Rear half of the left grip of a scooter that tows a swimmer under water; 10,000 a year.

- Datum: X along the grip from the hull, Y down, Z toward the nose. The grip ends at the hull, whose side slants across it from X -5.7 at Y -13.5 to X 3.3 at Y 13.5, and at a pod of radius 55 about X 151, Y -23.5. The front half joins at Z = 0, by two 2.2 mm screws from behind at X 52, Y ±7.4.
- Hull lug: rear face at Z -7, for a 2.9 mm screw at X 8.5. Pod tongue: rear face at Z -2, screw at X 92.
- Load: 150 N rearward, possibly all through the trigger at X 26.5.
- Trigger: its back moves from Z 5.5 to Z 1.5, where it must land without rocking. It spans X 8 to 47. Its spring, 6.5 mm across, sits at X 26.5.
- Sensor block: 13.7 x 20 mm at X 38.5, from Z -4.8 to 0.8. Its 2.5 mm lead leaves toward the hull at Y -7.
- Lock: a knob 6 x 6 mm comes through the back at X 66 and slides 5 mm toward the hull. Its tongue needs backing at Z 2.5, X 46.
- Sea water, gloved hands.

The hardest case is the full pull on the trigger. Taken between the two end screws, the inner one then carries 150 x (92 - 26.5) / 83.5 = 118 N. Its head bears on a 2.5 mm floor at about 7.5 MPa, which PC-ABS takes easily. Injection moulding gives the shell and everything inside it in one piece, with 2.5 mm walls.

Three cross ribs, at X 13.5, 30.8 and 46.2, rise to Z 1.5. The pressed trigger lands on them under both ends and its middle, so it can't rock. The outer two also wall in the sensor block, and the inner two are notched for its lead. A step on the outermost rib reaches Z 2.5 and backs the lock's tongue.

The spring stands in a round socket. The knob's slot is 6.4 mm wide and 11 mm long, so its ends stop the lock after 5 mm. All four screws sit in deep wells, away from the palm. Small tongues along the seam locate the front half.

CAD program (FreeCAD, mm):

```python
"""Left rear grip."""

import math
import FreeCAD as App
import Part
from FreeCAD import Vector

SIDES = (1, -1)
draft, fine_draft = 0.7, 0.55
span = 500
pod_r = 55
pod_x, pod_z = span / 2 - pod_r, pod_r
pod_waist = 70
lean = 0.03
clear = 3.2
small_clear = 2.5
small_well_d = 4.8
screw_floor = 2.5
grip_x, grip_z, grip_droop = 46, 87, 21
grip_half, grip_deep, grip_round, grip_wall = 13.5, 14.5, 11, 2.5
trigger_at = 26.5
trigger_seat, trigger_flange, trigger_travel, inner_stop_at = 7, 1.5, 4, 13.5
inner_screw_at, middle_screw_at, middle_screw_off, outer_screw_at = 8.5, 52, 7.4, 92
sensor_at = 38.5
sensor_z = -3.8
sensor_size = (12, 17)
middle_stop_at, outer_stop_at, stop_t = *(sensor_at + s * (sensor_size[0] / 2 + 1.7) for s in (-1, 1)), 1.4  # these two also wall the sensor's pocket
knob_at, lock_travel, lock_w, detent_at = 66, 5, 6, 75
flare_x, flare = 142, 5
lug_rear = -7
tongue_t = 4
lead_across = 7


def frame(origin, x_dir, z_dir):
    return App.Placement(origin, App.Rotation(x_dir, z_dir.cross(x_dir), z_dir, "ZXY"))


def rod(start, end, d, taper=0.0):
    """A round of diameter d at its start, narrowing by taper degrees toward its end."""
    start = Vector(*start)
    way = Vector(*end) - start
    less = way.Length * math.tan(math.radians(taper))
    if taper:
        return Part.makeCone(d / 2, d / 2 - less, way.Length, start, way)
    return Part.makeCylinder(d / 2, way.Length, start, way)


def post(at, z0, z1, d, taper=0.0):
    return rod((*at, z0), (*at, z1), d, taper)


def boss(at, z0, z1, d):
    """A drafted post, its seam turned to the wall that it joins."""
    turn = 180 + math.degrees(math.atan2(at[1], 0))
    return post(at, z0, z1, d, -draft).rotated(Vector(*at, 0), Vector(0, 0, 1), turn)


def brick(xs, ys, zs):
    return Part.makeBox(*(abs(b - a) for a, b in (xs, ys, zs)), Vector(min(xs), min(ys), min(zs)))


def rib(a, b, root, z0, z1, taper=draft):
    """A drafted wall from a to b, as thick as root at z0."""
    way = Vector(*b, 0) - Vector(*a, 0)
    high = abs(z1 - z0)
    less = high * math.tan(math.radians(taper))
    across = way.cross(Vector(0, 0, z1 - z0)).normalize()
    wedge = Part.makeWedge(0, 0, 0, less, less, way.Length, high, root, root - less, way.Length - less)
    return wedge.transformed(frame(Vector(*a, z0) - across * (root / 2), way, across).toMatrix())


def polar(r, angle):
    return r * math.cos(math.radians(angle)), r * math.sin(math.radians(angle))


def grip():
    """X runs outward along the grip, Z points to the nose."""
    along, down = polar(1, grip_droop)
    return frame(Vector(grip_x, pod_waist, grip_z), Vector(along, 0, -down), Vector(0, -1, 0))


def corner_arc(before, corner, after, radius):
    """Start, middle and end of the arc that rounds a corner."""
    a, b = (before - corner).normalize(), (after - corner).normalize()
    half_angle = a.getAngle(b) / 2
    inward = (a + b).normalize()
    reach = radius / math.tan(half_angle)
    middle = corner + inward * (radius / math.sin(half_angle) - radius)
    return corner + a * reach, middle, corner + b * reach


def grip_body(inset=0.0):
    """Rear half of the right grip, flared toward the pod. It rises 1 + inset above its seam."""
    along, down = polar(1, grip_droop)
    radius = grip_round - inset
    rows = []
    for x in range(42, 153, 5):
        grow = flare * math.exp((min(x, flare_x + 5) - flare_x) / 8)
        top = (grip_half - inset) / along + grow
        bottom = (grip_half - inset) / along + grow / 4
        deep = grip_deep - inset + grow / 2
        rise = deep * lean / (deep + inset)
        outline = [(top + rise, inset + 1), (top - deep * lean, -deep), (deep * lean - bottom, -deep), (-bottom - rise, inset + 1)]
        p0, p1, p2, p3 = [Vector((x - grip_x) / along - down * u, along * u, z) for u, z in outline]
        a0, a1, a2 = corner_arc(p0, p1, p2, radius)
        b0, b1, b2 = corner_arc(p1, p2, p3, radius)
        curves = [
            Part.LineSegment(p0, a0),
            Part.Arc(a0, a1, a2),
            Part.LineSegment(a2, b0),
            Part.Arc(b0, b1, b2),
            Part.LineSegment(b2, p3),
            Part.LineSegment(p3, p0),
        ]
        rows.append(Part.Wire([c.toShape() for c in curves]))
    return Part.makeLoft(rows, True, False, False, 8)


def grip_ends():
    """Belly and pod as the right grip meets them."""
    belly_at = frame(Vector(grip_x - 1.15, pod_waist, grip_z), Vector(0.043, 0, 1), Vector(1, -0.013, -0.043))
    belly = brick((-40, 40), (-40, 40), (-20, 0)).transformed(belly_at.toMatrix())
    pod = rod((pod_x, pod_waist - 4, pod_z), (pod_x, pod_waist + 30, pod_z), 2 * pod_r + 0.2, -draft)
    return [solid.transformed(grip().inverse().toMatrix()) for solid in (belly, pod)]


middle_screws = [(middle_screw_at, s * middle_screw_off) for s in SIDES]
grip_wells = [((inner_screw_at, 0), lug_rear, screw_floor, 6.2, clear), ((outer_screw_at, 0), -tongue_t / 2, screw_floor, 6.2, clear), *((p, 0, 2, small_well_d, small_clear) for p in middle_screws)]

stop_z, stops = trigger_seat - trigger_flange - trigger_travel, (inner_stop_at, middle_stop_at, outer_stop_at)

# bosses and ribs, trimmed to end within the wall
inner_parts = [boss(p, z, -grip_deep - 5, d + 2.8) for p, z, _, d, _ in grip_wells]
inner_parts.append(boss((trigger_at, 0), -1, -grip_deep, 9.6))
inner_parts += [rib((x, -grip_half), (x, grip_half), stop_t, 0, -grip_deep, -fine_draft) for x in stops]
inner_parts.append(rib((outer_stop_at, 0), (middle_stop_at, 0), 1.4, sensor_z - 1, -grip_deep, -draft))
inside = inner_parts[0].fuse(inner_parts[1:]).removeSplitter()
inside = inside.common(grip_body(grip_wall / 2))

# shell, flat at the seam
half = grip_body().cut(brick((-30, 150), (-50, 50), (0, 5)))
half = half.cut([grip_body(grip_wall), *grip_ends()])
half = half.fuse(inside).removeSplitter()

# stops, lock and locating tabs
tabs = [brick((x - stop_t / 2, x + stop_t / 2), (3 - grip_half, grip_half - 3), (0, stop_z)) for x in stops]
tabs.append(brick((outer_stop_at - stop_t / 2, outer_stop_at + stop_t / 2), (-lock_w / 2, lock_w / 2), (stop_z, trigger_seat - trigger_flange - 3)))
tabs += [brick((middle_screw_at + 4, detent_at - 4), (s * (grip_half - 2.35), s * (grip_half - 1.35)), (-0.5, 1.5)) for s in SIDES]
half = half.fuse(tabs).removeSplitter()

# trigger bore, screw wells and holes, knob slot, and notches for the leads
half = half.cut(post((trigger_at, 0), grip_wall - grip_deep, 0, 6.9, -draft))
half = half.cut([post(p, z - floor, -grip_deep - 6, d, -draft) for p, z, floor, d, _ in grip_wells])
half = half.cut([post(p, z + 0.5, z - floor - 1, hole) for p, z, floor, _, hole in grip_wells])
half = half.cut(brick((knob_at - 3 - lock_travel, knob_at + 3), (-lock_w / 2 - 0.2, lock_w / 2 + 0.2), (-grip_deep - 2, grip_wall + 1 - grip_deep)))
half = half.cut([rib((x - 2, lead_across), (x + 2, lead_across), 3.1, stop_z + 1, sensor_z + 0.5) for x in stops[:2]])
half = half.removeSplitter()

result = half.mirror(Vector(0, 0, 0), Vector(0, 1, 0))
Part.show(result)
```
